A humanoid's torso is a cage of plates standing on a waist block. This is the cage's floor, and all load between trunk and legs passes through it. Quantity: 40 a year.

Datum is the waist's tilt centre; x forward, y left, z up.
- Waist block: flat top at z = 94, from x = -14.5 to 38.5 and y = ±60. It has M5 threads at x = -1 and 15, y = ±53.
- Side plates: inner faces at y = ±82. Each brings three M4 screws at x = -34, -9 and 16, and two 3 mm dowels at x = -22 and 4, all at z = 98.
- Battery: slides in from behind with its underside at z = 102, over x = -69 to 9 and y = ±66.
- The rounded rear cover leaves room to x = -61 at y = ±60, but only to x = -50 at y = ±82.

Peak load is 110 N m of tilt, fore and aft or sideways. Keep it light.

The block's top and the battery's underside leave exactly 8 mm, so the part is an 8 mm plate of 7075-T6, milled to outline from above. Strong alloy matters at the edges, where M4 threads leave only 2 mm of metal above and below.

Tilting forward, the shelf pries about its front edge at x = 24. The rear M5 screws lie 25 mm from it and the front ones 9 mm, so 110 N m puts about 1.9 kN on each rear screw. An M5 clamps with several times that.

The battery slides right over the rear pair, so all four heads are countersunk flush.

The rear corners are cut from (-42, ±82) to (-56, ±60), because a square corner would break through the cover. A window of 32 x 104 mm behind the waist block, where nothing bears on the plate, saves about 70 g. Threads and dowel holes in both edges are drilled in a jig, so that the side plates locate on the dowels before the screws pull up.

The part in build123d (millimetres):

```python
"""Torso shelf."""

from build123d import *

X, Y, Z = Vector(1, 0, 0), Vector(0, 1, 0), Vector(0, 0, 1)
CUT = Mode.SUBTRACT
CLEARANCE = {2: 2.2, 2.5: 2.9, 3: 3.4, 4: 4.5, 5: 5.5, 6: 6.6}
PITCH = {2: 0.4, 2.5: 0.45, 3: 0.5, 4: 0.7, 5: 0.8, 6: 1}
CAGE_Y = 82
SHELF = (94, 102)
ROOF = (310, 318)
BULKHEAD = (10, 16)
BLOCK_BOLTS = [(x, y) for x in (-1, 15) for y in (-53, 53)]
CAGE_BOLTS = [(x, sum(SHELF) / 2, 4) for x in (-34, -9, 16)] + [(x, sum(ROOF) / 2, 4) for x in (-13, 13)] + [(sum(BULKHEAD) / 2, z, 3) for z in (130, 230)]
CAGE_DOWELS = [(x, sum(SHELF) / 2) for x in (-22, 4)] + [(x, ROOF[1] - 3.2) for x in (-5, 5)] + [(sum(BULKHEAD) / 2, z) for z in (150, 210)]


def rod(d, a, b):
    """A round bar from a to b."""
    a, b = Vector(a), Vector(b)
    return Solid.make_cylinder(d / 2, (b - a).length, Plane(a, z_dir=b - a))


def outline(*points):
    """A flat face through the corners; a third number rounds that corner."""
    face = Face(Wire.make_polygon([(p[0], p[1]) for p in points]))
    for p in points:
        if len(p) > 2:
            face = face.fillet_2d(p[2], [face.vertices().sort_by_distance((p[0], p[1], 0))[0]])
    return face


def oblong(a0, a1, b0, b1, radius):
    return outline((a0, b0, radius), (a1, b0, radius), (a1, b1, radius), (a0, b1, radius))


def prism(face, axis, start, end, mode=Mode.ADD):
    """Extrudes a face drawn in (y, z) along X, in (x, z) along Y or in (x, y) along Z."""
    plane = Plane.YZ if axis == X else Plane.XZ if axis == Y else Plane.XY
    return extrude(face.moved(Pos(axis * start) * Location(plane)), end - start, dir=axis, mode=mode)


def facing(point, way, window):
    """The place whose Z axis is `way` and whose X axis is `window`."""
    return Location(Plane(point, window, way))


def drilled(places, d, depth):
    """Holes that run down Z from each place."""
    add([rod(d, (0, 0, 0), (0, 0, -depth)).moved(p) for p in places], mode=CUT)


def tapped(places, m, depth):
    """Blind threads, with the tap drill's hole running on under them."""
    drilled(places, m, depth)
    drilled(places, m - PITCH[m], depth + 2 * PITCH[m])


def sunk(places, m, depth, access=0.01):
    """Countersunk clearance holes for ISO 10642 heads, with a way for the head above them."""
    head, hole = 1.12 * m, CLEARANCE[m] / 2
    section = Face(Wire.make_polygon([(0, 0, access), (head, 0, access), (head, 0, 0), (hole, 0, hole - head), (hole, 0, -depth), (0, 0, -depth)]))
    add([Solid.revolve(section, 360, Axis.Z).moved(p) for p in places], mode=CUT)


def cage_taps(wanted):
    drilled([facing((x, s * CAGE_Y, z), Y * s, X) for x, z in CAGE_DOWELS if wanted[0] < z < wanted[1] for s in (1, -1)], 3.05, 5)
    for x, z, m in CAGE_BOLTS:
        if wanted[0] < z < wanted[1]:
            tapped([facing((x, s * CAGE_Y, z), Y * s, X) for s in (1, -1)], m, 8)


with BuildPart() as part:
    prism(outline((-56, -60), (-42, -CAGE_Y), (24, -CAGE_Y), (24, CAGE_Y), (-42, CAGE_Y), (-56, 60)), Z, *SHELF)
    prism(oblong(-46, -14, -52, 52, 10), Z, *SHELF, CUT)
    sunk([Pos(x, y, SHELF[1]) for x, y in BLOCK_BOLTS], 5, 8)
    cage_taps(SHELF)

result = part.part
```
